A round robot's dust bin slides out of its tail and needs a rear face that continues the robot's side: radius 159 mm at 22.5 mm above the floor, leaning in 1°. From the robot's centre, the doorway spans x −99 to +51 and ends 71 mm up.

The ABS bin stands 16.3 to 70.3 mm up with its lid. Its rear wall is at y 145, cut back from (−48, 145) to (−98, 114). Its port, 40 × 17 mm, is centred at x 0, 31.5 up. A 46 mm wide flap on 3 mm pins, 60.4 mm overall, swings outward about y 147.5, 45 up. Lugs just below the pins, 55 mm across, stay inside and keep it centred between its bearings. The station's port outside is 52 mm wide, 20 to 43 up.

A latch 18 mm wide, with a thumb ledge 16 × 4 mm starting 62 up, slides down 3 mm on a spring 3.4 mm across and 12 long, at y 147. Two fingers pull the bin. Emptying air mustn't leak; 100,000 yearly.

This is visible skin, so it is moulded in ABS, which can also be welded to the bin. The wall is 2.2 mm thick and follows the robot's radius. It is 148 mm wide, which leaves about a millimetre on each side of the doorway.

The mouth is 49 × 23 mm: wide enough for the flap to swing through, and 1.5 mm narrower per side than the station's port, so a small docking error covers nothing. A box of ribs 70 mm wide joins skin and bin round the port, so suction can't draw air from the gap between them. Two forks inside it take the flap's pins from the bin's side, and the bin then shuts the pins in.

For the latch there are two guides 18.2 mm apart and a slot 7 mm high, which is the ledge plus its 3 mm of travel. Its spring stands in a pocket 3.8 mm wide. A hole of 34 × 18 mm takes two fingers while the thumb holds the latch down.

All of it draws along one direction, so no slides are needed.

As drawn, the box, forks, guides and the walls of the spring's pocket are 1.6 to 2.1 mm thick where they meet the 2.2 mm skin, and will show outside as sink marks. They must be thinned to 1.3 mm there, about 60% of the skin, before the mould is cut. This comes off their outer sides, so that flap, latch and spring keep their fit.

CAD program (build123d, mm):

```python
"""Bin fascia."""

import math
from build123d import *

LEFT, RIGHT = 1, -1
SIDES = (LEFT, RIGHT)
DRAFT = 0.6
WALL = 2.2
ROOT_R = 0.8
BODY_R = 159
SKIRT_Z = 22.5
SKIN_DRAFT = 1
SPRING = {"wire": 0.35, "outer": 3.4, "active_coils": 12, "free_length": 17, "fitted_length": 12, "ends": "closed"}
BIN_X, BIN_Y, BIN_Z, BIN_WALL = (-98, 50), (41.7, 145), (16.3, 68.1), 2.2
TANK_X, TANK_Y, TANK_CORNER = -30, 58, [(-48, 145), (-98, 114)]
FLAP_AXIS = (147.5, 45)
MOUTH_X = 24.5
MOUTH_Z = (20, 43)
LATCH_X = 9
LATCH_Z = 62
LATCH_TRAVEL = 3
LATCH_SPRING_Y = 147
GRIP_X = (-75, -41)
GRIP_Z = (44, 62)


def tan(angle):
    return math.tan(math.radians(angle))


def skin_r(z, inset=0.0):
    """Radius of the robot's side at the height z."""
    return BODY_R - inset - (z - SKIRT_Z) * tan(SKIN_DRAFT)


BIN_TOP = BIN_Z[1] + BIN_WALL


def rect(x0, x1, y0, y1, r=0.0):
    with BuildSketch(mode=Mode.PRIVATE) as sketch:
        with Locations(((x0 + x1) / 2, (y0 + y1) / 2)):
            RectangleRounded(abs(x1 - x0), abs(y1 - y0), r) if r else Rectangle(abs(x1 - x0), abs(y1 - y0))
    return sketch.sketch


def discs(d, *points):
    with BuildSketch(mode=Mode.PRIVATE) as sketch:
        with Locations(*(points or [(0, 0)])):
            Circle(d / 2)
    return sketch.sketch


def outline(points, r=0.0, grow=0.0):
    """A polygon, grown by grow all round, with its corners rounded."""
    turn = sum(a[0] * b[1] - b[0] * a[1] for a, b in zip(points, [*points[1:], points[0]]))
    with BuildSketch(mode=Mode.PRIVATE) as sketch:
        Polygon(*(points if turn > 0 else points[::-1]), align=None)
        if grow:
            offset(amount=grow, kind=Kind.INTERSECTION)
        if r:
            fillet(sketch.vertices(), r)
    return sketch.sketch


def pad(sketches, start, end, along="z", taper=DRAFT, mode=Mode.ADD, r=0.0):
    """Extrudes from start to end along an axis, narrowing by the draft; r rounds the end's edges. Along x a sketch shows (y, z), along y (x, z)."""
    plane, sign = {"x": (Plane.YZ, 1), "y": (Plane.XZ, -1), "z": (Plane.XY, 1)}[along]
    plane, way = plane.offset(sign * start), plane.z_dir * sign * math.copysign(1, end - start)
    solids = []
    for sketch in sketches if isinstance(sketches, list) else [sketches]:
        for solid in extrude(plane * sketch, abs(end - start), dir=way, mode=Mode.PRIVATE).solids():
            walls = [face for face in solid.faces() if abs(face.normal_at().dot(way)) < 0.5]
            solid = solid.draft(walls, Plane(plane.origin, z_dir=way), taper) if taper else solid
            solids.append(solid.fillet(r, solid.faces().sort_by(Axis((0, 0, 0), way))[-1].edges()) if r else solid)
    if mode != Mode.PRIVATE:
        add(solids, mode=mode)
    return Part(solids)


def pocket(sketches, mouth, bottom, along="z", taper=DRAFT, r=0.0):
    pad(sketches, mouth, bottom, along, taper, Mode.SUBTRACT, r)


def tool(sketches, start, end, along="z", taper=DRAFT, r=0.0):
    """A drafted body by itself, to be added to others, cut from them or intersected with them."""
    return pad(sketches, start, end, along, taper, Mode.PRIVATE, r)


def turned(points, at=(0, 0), mode=Mode.ADD):
    """Revolves a profile of (radius, height) about an upright axis; a point's third number rounds its corner."""
    with BuildSketch(mode=Mode.PRIVATE) as profile:
        add(outline([point[:2] for point in points]))
        for x, y, r in (point for point in points if len(point) == 3):
            fillet(profile.vertices().sort_by_distance((x, y, 0))[0], r)
    return revolve(Pos(*at) * (Plane.XZ * profile.sketch), Axis((*at, 0), (0, 0, 1)), mode=mode)


def inside_corners(part, low, high):
    """The sharp edges between two heights at which faces meet in an inside corner."""
    sides = {}
    for face in part.faces():
        for edge in face.edges():
            if all(low - 0.01 < (edge @ t).Z < high + 0.01 for t in (0, 0.5, 1)):
                sides.setdefault(edge, []).append(face.normal_at(edge @ 0.5))
    return ShapeList(edge for edge, normals in sides.items() if normals[0].cross(normals[-1]).dot(edge % 0.5) < -0.5)


def bin_plan():
    (x0, x1), (y0, y1) = BIN_X, BIN_Y
    return outline([(x0, TANK_Y), (TANK_X, TANK_Y), (TANK_X, y0), (x1, y0), (x1, y1), *TANK_CORNER], 3)


(x0, x1), foot, hinge = BIN_X, BIN_Z[0] + 0.7, FLAP_AXIS
wall = turned([(skin_r(z, inset), z) for inset, z in ((0, foot - 1), (0, BIN_TOP + 1), (WALL, BIN_TOP + 1), (WALL, foot - 1))], mode=Mode.PRIVATE)
room = turned([(0, foot), (skin_r(foot, 1), foot), (skin_r(BIN_TOP, 1), BIN_TOP), (0, BIN_TOP)], mode=Mode.PRIVATE) - tool(bin_plan(), BIN_Z[1], BIN_Z[0])
seat = LATCH_Z - SPRING["fitted_length"]
with BuildPart() as part:
    add(wall & tool(rect(x0, x1, foot - 0.5, BIN_TOP + 0.4), 115, 170, "y"))
    # Ribs, and an airtight box round the flap, are welded to the bin; guides and spring seat of the latch; forks of the flap
    ribs = [rect(x - 1, x + 1, foot + 3, BIN_Z[1] - 3) for x in (-90, GRIP_X[0] - 3)]
    ribs += [rect(-35, 35, foot + 0.4, seat + 7) - (rect(-33, 33, foot + 2.4, seat + 5) - rect(-3.6, 3.6, seat - 1.8, seat + 7)) - rect(-1.9, 1.9, seat, seat + 8)]
    ribs += [rect(side * (LATCH_X + 0.1), side * (LATCH_X + 2), seat + 6, BIN_Z[1] - 0.5) for side in SIDES]
    ribs += [rect(side * 28, side * 30.2, hinge[1] - 3.8, hinge[1] + 3.8) for side in SIDES]
    add(tool(ribs, 160, 115, "y") & room)
    fillet([edge for edge in inside_corners(part, foot, BIN_TOP) if edge.length > 20 and edge.center().Z > foot + 1], ROOT_R)
    add(tool(rect(-0.7, 0.7, seat - 1, seat + 7), 160, LATCH_SPRING_Y + 1.9, "y") & room)  # the spring stands between this rib and the bin
    fork = discs(3.3, hinge) + outline([(hinge[0], hinge[1] - 1.65), (hinge[0], hinge[1] + 1.65), (hinge[0] - 5, hinge[1] + 1.85), (hinge[0] - 5, hinge[1] - 1.85)])
    pocket(fork, -32, 32, "x", 0)
    pocket(rect(-MOUTH_X, MOUTH_X, *MOUTH_Z, 2), 160, 153.5, "y")
    pocket(rect(-LATCH_X + 0.8, LATCH_X - 0.8, LATCH_Z - LATCH_TRAVEL, LATCH_Z + 4, 0.6), 160, 155.5, "y", 0)
    pocket(rect(*GRIP_X, *GRIP_Z, 5), 160, 130, "y")  # two fingers hook in here while the thumb holds the latch down

result = part.part
```
